A video transmitter board hangs under the top plate of a quadcopter on four pillars. I need the pillar.

The gap from the plate's underside to the board's upper face is 5.0 mm. From above, an M2 x 4 screw comes through the 1.5 mm plate; from below, an M2 x 3 screw comes through the 1.0 mm board. Both are on the pillar's axis. The board's ears are 5.4 mm wide, and the pillar must not overhang them.

On two of the four, the rubber band that holds the battery loops round the pillar and pulls sideways, so no edge may cut it. The screws are done up and undone during repairs, and the craft vibrates. Outdoor use, dry. Quantity is 40,000 a year.

Repeated screwing in a vibrating craft calls for metal threads, and the part has to be light, so I turn it from 6061-T6 aluminium bar and anodise it black. A plastic pillar would be lighter still, but its thread would wear with repairs.

It is round, 3.5 mm across and 5.0 mm long. The round side gives the rubber band no corner to rub on, and the ends are chamfered by 0.2 mm. The diameter leaves 0.75 mm of wall outside the M2 thread and stays inside the 5.4 mm ears.

The upper screw enters by 2.5 mm and the lower by 2.0 mm. Together that is 4.5 mm, so they can't meet. One hole drilled right through and threaded over the whole length serves both, and either end can go up. Countersinks of 2.3 mm at both mouths start the screws.

The model, in build123d:

```python
"""Transmitter spacer."""

from build123d import *

M2 = 2.0
M2_PITCH = 0.4
POST_THREAD = 6.0
PILLAR_CHAMFER, PILLAR_MOUTH_D = 0.2, 2.3
SPACER_D, SPACER_H = 3.5, 5.0
LOW = (Align.CENTER, Align.CENTER, Align.MIN)
d = SPACER_D
height = SPACER_H

with BuildPart() as pillar:
    Cylinder(d / 2, height, align=LOW)
    chamfer(pillar.edges().filter_by(GeomType.CIRCLE), PILLAR_CHAMFER)
    Hole((M2 - M2_PITCH) / 2)
    with Locations(Plane.XY.offset(height), Plane.YX):
        CounterSinkHole(M2 / 2, PILLAR_MOUTH_D / 2, POST_THREAD, 90)

result = pillar.part
```
